- A pair of these takes the push of the actuator that tilts a carrier's load bed.
- Datum: the actuator's pin axis, which runs across the carrier.
- Beam: a steel hollow section, 60 wide along the carrier and 40 high, with 2 mm walls and 4 mm outer corners. Its underside lies 28 mm above the datum, centred over it. The lugs are fixed there.
- Actuator eye: 25 mm wide, with a 12 mm pin. The lugs' inner faces stand 26 mm apart.
- Load: 7.2 kN at the actuator's cut-out, shared by both lugs, at 23° to 33° to the beam's underside.
- It swings slowly, some thousands of times a year, outdoors.
- 40 a year.

The push comes in at a flat angle, so it tries to tip the lug across the beam's width more than to press it in. The beam's wall is only 2 mm thick, and would dent under a short foot. The foot is therefore 52 mm long: it spans the flat from one rounded corner to the other, and feeds the force in beside the upright walls.

From there the sides run straight to a 16 mm radius round the pin. S355 plate, 8 mm thick, is laser-cut to this outline.

- Pin pressure: 3,600 / (12 x 8) = 38 MPa.
- Bending at the foot: 3.3 kN x 28 mm on 8 x 52² / 6 = 3,605 mm³, or 26 MPa.

Both are low, which suits a welded lug that is loaded over and over. The 12 mm hole is reamed through both lugs together after welding, since weld shrinkage would otherwise bind the pin.

The part in CadQuery (millimetres):

```python
"""Lift lug, drawn foot down: the origin lies on the pin's axis, and -Y points up to the beam."""

import math
import cadquery as cq

CROSS_W = 60
LUG_T = 8
EYE_D = 12
EYE_LUG_H = 28
EYE_LUG_R = 16


def polar(r, angle):
    return r * math.cos(math.radians(angle)), r * math.sin(math.radians(angle))


def actuator_lug(half_foot):
    """Its foot spans the tube from wall to wall."""
    # direction from the eye to the point where the straight flank meets it
    leave = math.degrees(math.atan2(-EYE_LUG_H, half_foot)
                         + math.acos(EYE_LUG_R / math.hypot(half_foot, EYE_LUG_H)))
    x, y = polar(EYE_LUG_R, leave)
    return (
        cq.Workplane("XY")
        .moveTo(-half_foot, -EYE_LUG_H)
        .lineTo(half_foot, -EYE_LUG_H)
        .lineTo(x, y)
        .threePointArc((0, EYE_LUG_R), (-x, y))
        .close()
        .moveTo(0, 0)
        .circle(EYE_D / 2)
        .extrude(LUG_T / 2, both=True)
    )


result = actuator_lug(CROSS_W / 2 - 4)
```
